In a moving ornament this link carries the stroke of an eccentric disc up to the head of a carved animal. Sizes are in mm from the disc's centre, z up along the link, x along the shaft.

- Disc: groove 21 across at its root and 1.3 wide, between 24 mm rims, one of them 1.2 thick. A 4 mm shaft passes 7 off its centre. The link must go on and come off with the disc in place.
- The disc's centre circles the shaft's axis at 7. Above that axis, a lid slot at 25 to 30 leaves x = −2.5 to 3.5 free, and a guide slot at 68.5 to 71 leaves x = 3 to 12 and is 1.6 wide.
- Top: a pivot neck 2.2 across and 2 long, centred at (20.6, −1.3, 119.8). Its axis runs front to back, tilted 20.3° about x, then turned 3.4° about z.
- Load: below 0.35 N running, 5 N if the animal is held.
- 300 a year.

A straight line from disc to pivot would be 6.4 mm off at the lid when the disc is lowest, and the slot ends at 3.5 mm. So the wire first climbs almost upright, with a slight bend at 17 mm, and leans out from a wide one, R200, at 44 mm. The straight leg above that bend runs in the guide.

The bottom is an open loop, 21.4 mm inside, wrapping 315°. Its mouth passes the shaft, and the loop then springs open over the thin rim. The end is turned outwards so that the cut edge can't scrape the groove. The top is an eye, 2.4 mm inside, tilted 23° and turned 7°. That is about 4° from the pivot's axis, and takes only 0.01 mm of the eye's 0.2 mm play on the neck.

Spring steel 0.8 mm thick suits both ends. Front to back, where the guide holds it, a straight wire would buckle over the 70 mm up to the guide at about 7.7 N; 0.6 mm wire would at 2.4 N. Along the slot it is free over the whole 120 mm, and would buckle at about 2.6 N if its foot could turn, or 5.4 N if the groove held it square. The bends lower these loads, so at 5 N it must be expected to bow along the slot, and how it behaves then has to be tested.

The model, in build123d:

```python
"""Head wire."""

from math import acos, asin, atan2, cos, degrees, radians, sin, tan
from build123d import *

BOX_H = 68
MID_X, MID_Y = 9, 3  # the middle wire's guide
BRIDGE_H = 41
GUIDE_PITCH = 29
THROAT_X = 2.1
GUIDE_LAND = 2.5
BRIDGE_TOP = BOX_H + BRIDGE_H
GUIDE_Z = BRIDGE_TOP - GUIDE_LAND / 2
CRANK_Z, THROW, LAG, CRANK_POSE = 38, 7, 60, 60  # angles run from the back over the top
THROWS, THROW_PITCH = {"tail": -1, "belly": 0, "head": 1}, 21.5
ROOT_D = 21
LENGTH = {"flank": 24, "belly": 20.5, "chest": 19, "head": 23}
SEAM = {"flank": (0, 0.8, 5, 4), "belly": (0, 1.5, 6, 0), "chest": (10, 0.4, 12, 0), "head": (9, 0.4, 4, 0)}
ROLL, YAW, PITCH = 26, 3.5, 5  # of the belly: the animal lists towards the front
WIRE_D = 0.8
LOOP_PLAY, LOOP_TURN, LOOP_NECK, LOOP_LIP = 0.4, 315, 3, 30  # a wire's foot is an open loop that springs over its eccentric's rim; its end is turned out
LOOP_SET = {"head": 0, "belly": -5.5, "tail": 0}  # degrees about the wire: the middle loop is at one end of its swivel
LOOP_R = (ROOT_D + LOOP_PLAY + WIRE_D) / 2
EYE_R, EYE_TURN, NECK_R, NECK_L = 1.6, 295, 1.6, 3.6
MID_EYE = (12.6, -1, 150)  # the animal is placed from here
PIVOT_AT = {"head": (7, 9.5, 1.5), "belly": (6.5, 9, 2), "tail": (-16.5, 3.6, 0)}  # x, seat from the centre plane, z
INSERT_FLANGE = (4, 0.8)
PIVOT_NECK = {"head": 2, "belly": 0.9, "tail": 2}  # the middle eye is held flat, so that the animal can't roll; the outer two can tilt
KNEES = {"head": [(0, 17, 30), (2, 44, 200)], "belly": [(0, 90, 120)], "tail": [(0, 16, 15), (-6.8, 66, 150)]}  # a wire's bends: x and height from its eccentric's centre, and radius
EYE_SET = {"head": (23, 7), "tail": (26, 5)}  # the outer eyes are canted and twisted by so many degrees
throw_angle = lambda name: CRANK_POSE - THROWS[name] * LAG
AHEAD = {"tail": "flank", "flank": "belly", "belly": "chest", "chest": "head"}


def pivot_seat(name):
    x, seat, z = PIVOT_AT[name]
    return Location((x, -seat, z), (90, 0, 0))


X, Y, Z = Vector(1, 0, 0), Vector(0, 1, 0), Vector(0, 0, 1)
point = lambda place, *at: (place * Pos(*at)).position
way = lambda place, *along: point(place, *along) - place.position
eye_in = lambda name: point(pivot_seat(name), 0, 0, INSERT_FLANGE[1] + PIVOT_NECK[name] / 2)
BEHIND = {ahead: name for name, ahead in AHEAD.items()}
step = lambda name: Pos(LENGTH.get(BEHIND[name], 0), 0, 0) * Rot(0, -SEAM[name][0], 0)  # from the piece behind to that piece
PLACE = {"belly": Pos(MID_EYE) * Rot(0, 0, YAW) * Rot(ROLL, 0, 0) * Rot(0, -PITCH, 0) * Pos(-eye_in("belly"))}
PLACE["chest"] = PLACE["belly"] * step("chest")
PLACE["head"] = PLACE["chest"] * step("head")
PLACE["flank"] = PLACE["belly"] * step("belly").inverse()
PLACE["tail"] = PLACE["flank"] * step("flank").inverse()
EYE = {name: point(PLACE[name], eye_in(name)) for name in THROWS}
THROW_WAY = {name: Y.rotate(Axis.X, throw_angle(name)) for name in THROWS}
CENTRE = {name: Vector(MID_X + k * THROW_PITCH, MID_Y, CRANK_Z) + THROW_WAY[name] * THROW for name, k in THROWS.items()}
GUIDE = {name: Vector(MID_X + (k * GUIDE_PITCH if k else THROAT_X), MID_Y, GUIDE_Z) for name, k in THROWS.items()}
ROCK = {name: Pos(centre) * Rot(degrees(atan2(centre.Y - MID_Y, GUIDE_Z - centre.Z)), 0, 0) for name, centre in CENTRE.items()}
ROCK["belly"] *= Rot(0, degrees(asin(THROAT_X / (GUIDE["belly"] - CENTRE["belly"]).length)), 0)


def curl(centre, stem, axis, radius, neck, turn):
    """The end of a wire that runs along stem and curls round centre: a short bend aside, then the ring."""
    flare = acos(neck / (neck + radius))
    foot = centre - stem * (neck + radius) * sin(flare)
    start = foot + (axis.cross(stem) * (1 - cos(flare)) + stem * sin(flare)) * neck
    round_ring = lambda angle: centre + (start - centre).rotate(Axis((0, 0, 0), axis), -angle)
    return [Edge.make_tangent_arc(foot, stem, start), Edge.make_three_point_arc(start, round_ring(turn / 2), round_ring(turn))]


def wire_path(name):
    """A wire's centre line round its eccentric's centre: lip, loop, leg with its wide bends, a cant under the eye, and the eye."""
    eye, knees = point(ROCK[name].inverse(), EYE[name]), [Vector(x, 0, z) for x, z, _ in KNEES[name]]
    if name in EYE_SET:
        axis = Y.rotate(Axis.X, EYE_SET[name][0]).rotate(Axis.Z, EYE_SET[name][1])
    else:
        axis = way(ROCK[name].inverse() * PLACE[name], 0, 1, 0)
    stem = ((eye - knees[-1]) - axis * (eye - knees[-1]).dot(axis)).normalized()
    across = X.rotate(Axis.Z, LOOP_SET[name])
    loop, top = curl(Vector(), -Z, across, LOOP_R, LOOP_NECK, LOOP_TURN), curl(eye, stem, axis, EYE_R, NECK_R, EYE_TURN)
    end, lip_centre = loop[-1] @ 1, (loop[-1] @ 1) * (1 + LOOP_NECK / LOOP_R)
    loop.append(Edge.make_tangent_arc(end, loop[-1] % 1, lip_centre + (end - lip_centre).rotate(Axis((0, 0, 0), across), LOOP_LIP)))
    edges = [Edge.make_three_point_arc(arc @ 1, arc @ 0.5, arc @ 0) for arc in loop[::-1]]
    corners = [last := loop[0] @ 0, *knees, eye - stem * NECK_L, top[0] @ 0]
    for a, b, c, radius in zip(corners, corners[1:], corners[2:], [*(radius for _, _, radius in KNEES[name]), NECK_R]):
        come, go = (b - a).normalized(), (c - b).normalized()
        lead = radius * tan(radians(come.get_angle(go)) / 2)
        edges += [Edge.make_line(last, b - come * lead), Edge.make_tangent_arc(b - come * lead, come, last := b + go * lead)]
    return edges + [Edge.make_line(last, corners[-1]), *top]


name = "head"

path = wire_path(name)
with BuildPart() as wire:
    with BuildSketch(Plane(path[0] @ 0, z_dir=path[0] % 0)):
        Circle(WIRE_D / 2)
    sweep(path=Wire(path))

result = wire.part
```
